Under the arms of a folding quadcopter lies a plate that closes their pivots from below. Measured from the frame's centre, 5.96 mm pivot sleeves, located by another plate, come down at (±45, ±33.5) and reach 1.9 mm into it; a 12 mm washer below each must squeeze this plate upward with 750 N without touching the sleeve. M3 screws pass at (±31.8, ±13.6), (±24.4, 0) and (±44.5, ±14.3), and M3 pins at (±30.4, ±30.6). The 5.7 mm heads of four more screws must pass through at (±15.25, ±15.25). In flight each arm's tail presses down with 235 N beside its screw at (±31.8, ±13.6). The yearly need is 1,000, and mass counts.

The sleeves reach 1.9 mm into this plate and mustn't meet the washers, so I make it 2.5 mm thick, which leaves 0.6 mm for the clamp to work in. Phenolic laminate stands the squeeze easily: 750 N under a 12 mm washer round a 6.2 mm hole is 9 MPa.

Those holes are 6.2 mm, not a close fit. Another plate already locates the sleeves, and a second tight pattern would bind on any scatter between the two. A lead-in on the upper face helps the plate over four sleeves at once.

The 235 N from each tail lands beside a screw whose head holds the plate up right there, so the plate hardly bends. Milled lobes surround the pivots. Between them the plate ends straight at x ±51, since nothing further out needs it. Four more 6.2 mm holes, at (±15.25, ±15.25), pass the screw heads, and a hexagonal window lightens the middle.

The part in CadQuery (millimetres):

```python
"""Lower plate. It repeats the lobes of the main plate, which locates the sleeves above it, and ends straight between them."""

import cadquery as cq

PLATE_T = 2.5
CORNER_R, WINDOW_R = 1.2, 1.5  # corners of the plates' outlines and of their windows
LEAD_IN = 0.3
M3_CLEAR = 3.2
PIVOT_X, PIVOT_Y = 45, 33.5
LOCK_X, LOCK_Y = 31.8, 13.6
PARK_X, PARK_Y = 30.4, 30.6  # empty in flight; a hole in the folded tail lines up with it, for a pin or tie
CENTRE_SCREW_X = 24.4
PIVOT_CLEAR = 6.2  # the main plate alone places the sleeves; the lower plate's holes take up the scatter of both patterns
MID_POST = (44.5, 14.3)
STACK_PITCH = 30.5  # 30.5 x 30.5 M3 flight-controller pattern
STACK_HEAD_HOLE = 6.2  # lets the stack screws' heads through the lower plate
HEX_WINDOW = 13.5
LOBE = [(56.5, 32.7), (57, 39), (48.3, 46.7), (40, 44), (16.3, 22.5)]
LOBES = [*LOBE, *[(-x, y) for x, y in reversed(LOBE)]]
LOBE_ROOT = (51, 20)
CORNERS = {"front left": (1, 1), "front right": (1, -1), "rear left": (-1, 1), "rear right": (-1, -1)}


def four(x, y):
    return [(sx * x, sy * y) for sx, sy in CORNERS.values()]


def both_halves(left):
    return [*left, *[(x, -y) for x, y in reversed(left)]]


MID_POSTS = four(*MID_POST)
PIVOTS = four(PIVOT_X, PIVOT_Y)
LOCKS = four(LOCK_X, LOCK_Y)
PARKS = four(PARK_X, PARK_Y)
CENTRE_SCREWS = [(CENTRE_SCREW_X, 0), (-CENTRE_SCREW_X, 0)]
STACK = four(STACK_PITCH / 2, STACK_PITCH / 2)

outline = both_halves([LOBE_ROOT, *LOBES, (-LOBE_ROOT[0], LOBE_ROOT[1])])
window = (
    cq.Workplane("XY")
    .polygon(6, HEX_WINDOW, circumscribed=True)
    .extrude(PLATE_T)
    .edges("|Z")
    .fillet(WINDOW_R)
    .rotate((0, 0, 0), (0, 0, 1), 30)
)

result = (
    cq.Workplane("XY")
    .polyline(outline)
    .close()
    .extrude(PLATE_T)
    .edges("|Z")
    .fillet(CORNER_R)
    .cut(window)
    .faces(">Z")
    .workplane(origin=(0, 0, PLATE_T))
    .pushPoints(PIVOTS)
    .cskHole(PIVOT_CLEAR, PIVOT_CLEAR + 2 * LEAD_IN, 90)
    .pushPoints([*LOCKS, *CENTRE_SCREWS, *MID_POSTS, *PARKS])
    .hole(M3_CLEAR)
    .pushPoints(STACK)
    .hole(STACK_HEAD_HOLE)
)
```
